Process gas enters a high-vacuum chamber through this fitting in the chamber's floor. The floor is 16 mm thick with a 19 mm hole; in its upper, vacuum face lies an O-ring, 22 × 2.5 mm, in a counterbore 27.2 mm across and 1.9 mm deep. On each end goes a bought tube fitting with an M10 × 1 stud 7 mm long. The lower one seals to air with an O-ring of 11 × 1.5 mm round its stud; the upper one only holds a tube inside the vacuum. The nearest neighbour on the floor begins 17 mm from the hole's axis. Pressure inside falls to about 1e-6 mbar. Make 40 a year.

The part must seal on the floor's O-ring and join two studs through one hole. It is a headed bolt with a bore, turned from 304 and passivated.

The head is 31 mm across, so it covers the counterbore and lands on metal 1.9 mm wide all round. That stop sets the O-ring's squeeze. The shank is threaded M18 × 1.5, which passes the 19 mm hole, and reaches 30 mm down to leave 14 mm below the floor for a nut.

Both ends are tapped M10 × 1, 9 mm deep, so the studs do not bottom. A 5 mm bore joins them. The lower end has a seat 14.2 mm across and 1.1 mm deep for the small O-ring; it leaves a rim of 0.9 mm at the chamfered end, the thinnest wall. Seal face and shank are turned in one chucking, to keep them square.

CAD program (build123d, mm):

```python
"""Gas feedthrough."""

import math
from build123d import *

FEED_HEAD = 31
FEED_THREAD = 18
FEED_L = 30
FITTING_SEAL = (11, 1.5)
SEAL_SQUEEZE = 0.24
GAS_HEAD = 8
GAS_BORE = 5
PITCH = {3: 0.5, 4: 0.7, 5: 0.8, 6: 1, 8: 1.25, 10: 1.5, 12: 1.75}
TAP_DRILL = {3: 2.5, 4: 3.3, 5: 4.2, 6: 5, 8: 6.8, 10: 8.5}
DRILL_POINT = 140
TAP_RUN_OUT = 2
HERE, CUT = (Location(),), Mode.SUBTRACT
STANDING = (Align.CENTER, Align.CENTER, Align.MIN)
FLIP = Rot(180, 0, 0)


def up(z):
    return Pos(0, 0, z)


def chain(*links):
    """Every product of the places given; each link is one place or a list of them."""
    places = HERE
    for link in links:
        places = [a * b for a in places for b in (link if isinstance(link, (list, tuple)) else [link])]
    return places


GAS_ENDS = [up(GAS_HEAD), up(-FEED_L) * FLIP]


def profile(points, plane=Plane.XY):
    """The face inside the points (u, v); a third number rounds that corner."""
    face = Face(Wire.make_polygon([p[:2] for p in points]))
    for u, v, r in (p for p in points if len(p) > 2 and p[2]):
        face = face.fillet_2d(r, [face.vertices().sort_by_distance((u, v, 0))[0]])
    return face.moved(plane.location)


def turn(points, arc=360, mode=Mode.ADD):
    """A profile (r, z) revolved about z."""
    revolve(profile(points, Plane.XZ), Axis.Z, arc, mode=mode)


def boss(d, z0, z1, at=HERE, mode=Mode.ADD):
    with Locations(*chain(at, up(z0))):
        Cylinder(d / 2, z1 - z0, align=STANDING, mode=mode)


def hole(d, z0, z1, at=HERE):
    boss(d, z0, z1, at, CUT)


def set_in(shape, at=HERE, mode=Mode.ADD):
    add([shape.moved(place) for place in chain(at)], mode=mode)


def drilled(d, depth, at=HERE):
    """A blind hole that enters against z and ends in the drill's point."""
    point = d / 2 / math.tan(math.radians(DRILL_POINT / 2))
    set_in(Solid.revolve(profile([(0, 0), (d / 2, 0), (d / 2, -depth), (0, -depth - point)], Plane.XZ), 360, Axis.Z), at, CUT)


def tapped(d, depth, at=HERE, pitch=None):
    hole(d, -depth, 0, at)
    drilled(d - pitch if pitch else TAP_DRILL[d], depth + TAP_RUN_OUT * (pitch or PITCH[d]), at)


def seat_depth(seal):
    return round(seal[1] * (1 - SEAL_SQUEEZE), 1)


def seat_d(seal):
    return seal[0] + 2 * seal[1] + 0.2


def seal_seat(seal, at=HERE):
    """Counterbore for an O-ring that a flat face squeezes to a metal stop."""
    hole(seat_d(seal), -seat_depth(seal), 0, at)


def feedthrough_blank(head):
    """The head, of the height given, and the M18 x 1.5 shank, both still solid."""
    r, s = FEED_HEAD / 2, FEED_THREAD / 2
    turn([(0, head), (r - 1, head), (r, head - 1), (r, 0), (s, 0), (s, 1 - FEED_L), (s - 1, -FEED_L), (0, -FEED_L)])


with BuildPart() as body:
    feedthrough_blank(GAS_HEAD)
    hole(GAS_BORE, -FEED_L, GAS_HEAD)
    seal_seat(FITTING_SEAL, GAS_ENDS[1])
    tapped(10, 9, GAS_ENDS, 1)

result = body.part
```
